The housing holds the shaft of a 594 mm fan, which turns at 2,000 rpm.

Datum is the rear face of a 3 mm steel plate, z rearward. The housing passes through a 68.4 hole in it and is held by four M8 screws on a 96 circle. They run from behind into a clutch coil on the plate's front. The coil's bore is 68.2 and extends to z -30.

Two sealed bearings, 25 x 52 x 15, start at z -19 and z 129. The shaft with both bearings goes in from the front. The shaft turns, so the outer rings may slide in, with 0.3 end float. At z 160 a spider plate is fastened by four M5 screws on a 56 circle.

Belts pull up to 1 kN sideways at z -60. The fan weighs about 3 kg and hangs at z 250. Wet air and spray surround it. 300 a year.

The two bearings must share one axis, so I bore both seats in one piece from one end. It is a cored sand casting in iron, turned all over. At 300 a year, a simple round pattern costs little, and solid bar would lose most of its weight as chips.

The body is 68 outside, to centre in the plate and the coil. A 118 x 10 flange carries the four screws. The belts' 1 kN at 60 mm bends the body by 60 N m. Between the bearings it is 68 over 53, so that is only 3 MPa. The thickness serves stiffness.

Both seats are 52.01, so the rings slide. The bore between them is a millimetre wider, which lets the rear bearing pass without scraping. It stops near a 45 mm shoulder at z 144.3, and a circlip holds the front one. The shoulder's rim also has room for the spider's M5 threads, 10 deep.

CAD program (build123d, mm):

```python
"""Spindle housing."""

import math
from build123d import *

CLEAR = {3: 3.4, 5: 5.5, 6: 6.6, 8: 9, 10: 11, 12: 12.5}  # clearance holes
BEARINGS = {"NJ202": (15, 35, 11), 6005: (25, 47, 12), 6205: (25, 52, 15), 6207: (35, 72, 17)}  # bore, outside, width
CIRCLIPS = {47: (1.75, 49.5, 1.85, 4.4), 52: (2, 55, 2.15, 4.6), 72: (2.5, 75, 2.65, 6.4)}  # DIN 472: thickness, groove, slot, width
EDGE = 0.5
RING_PLAY = 0.01
END_PLAY = 0.3
SPINDLE_D, SPINDLE_NOSE, SPINDLE_TO, SPINDLE_FLANGE, SPINDLE_FLANGE_T, SPINDLE_PCD, SPINDLE_SHOULDER = 68, -26, 160, 118, 10, 96, 45
SPIDER_PCD = 56
SPIDER_TAP = 10
SPINDLE_BEARINGS = (-19, 129)
LOW = (Align.CENTER, Align.CENTER, Align.MIN)
CUT = Mode.SUBTRACT


def polar(r, degrees, centre=(0, 0)):
    return centre[0] + r * math.cos(math.radians(degrees)), centre[1] + r * math.sin(math.radians(degrees))


def outline(points, plane=Plane.XY):
    """A polygon; a corner with a third number is rounded to that radius."""
    with BuildSketch(plane) as sketch:
        Polygon(*[p[:2] for p in points], align=None)
        for p in points:
            if len(p) > 2:
                fillet(sketch.vertices().sort_by_distance((p[0], p[1], 0))[0], p[2])
    return sketch.sketch


def half_section(points):
    """(diameter, z) corners of a round piece."""
    return outline([(d / 2, *rest) for d, *rest in points], Plane.XZ)


def holes(d, spots, z0, z1):
    with Locations(*[(x, y, z0) for x, y in spots]):
        Cylinder(d / 2, z1 - z0, align=LOW, mode=CUT)


def circlip_groove(bore, z, way, grip=0):
    """The corners of a DIN 472 groove that begins at z and runs that way."""
    _, groove, slot, _ = CIRCLIPS[bore]
    return [(bore - grip, z), (groove, z), (groove, z + way * slot), (bore - grip, z + way * slot)]


def ring_of(r, count, first=0, centre=(0, 0)):
    return [polar(r, first + 360 * k / count, centre) for k in range(count)]


def bore_relief(number, places):
    """The corners of the wider stretch between the seats of two bearings."""
    _, bore, width = BEARINGS[number]
    start, end = places[0] + width + 2, places[1] - 2
    return [(bore + RING_PLAY, start), (bore + 1, start + 2), (bore + 1, end - 2), (bore + RING_PLAY, end)]


SPINDLE_BOLTS = ring_of(SPINDLE_PCD / 2, 4, 45)
SLEEVE_FROM = SPINDLE_BEARINGS[1] + BEARINGS[6205][2]
SPINDLE_SEAT = SLEEVE_FROM + END_PLAY
SPIDER_SCREWS = ring_of(SPIDER_PCD / 2, 4, 45)

bore = BEARINGS[6205][1]
with BuildPart() as housing:
    revolve(half_section([(bore + 2 * EDGE, SPINDLE_NOSE), (bore + RING_PLAY, SPINDLE_NOSE + EDGE), *circlip_groove(bore, SPINDLE_BEARINGS[0], -1, -RING_PLAY)[::-1],
                          *bore_relief(6205, SPINDLE_BEARINGS), (bore + RING_PLAY, SPINDLE_SEAT),
                          (SPINDLE_SHOULDER, SPINDLE_SEAT), (SPINDLE_SHOULDER, SPINDLE_TO), (SPINDLE_D - 4, SPINDLE_TO), (SPINDLE_D, SPINDLE_TO - 2), (SPINDLE_D, SPINDLE_FLANGE_T), (SPINDLE_FLANGE, SPINDLE_FLANGE_T), (SPINDLE_FLANGE, 0),
                          (SPINDLE_D, 0), (SPINDLE_D, SPINDLE_NOSE + EDGE), (SPINDLE_D - 2 * EDGE, SPINDLE_NOSE)]), Axis.Z)
    holes(CLEAR[8], SPINDLE_BOLTS, 0, SPINDLE_FLANGE_T)
    holes(5, SPIDER_SCREWS, SPINDLE_TO - SPIDER_TAP, SPINDLE_TO)

result = housing.part
```
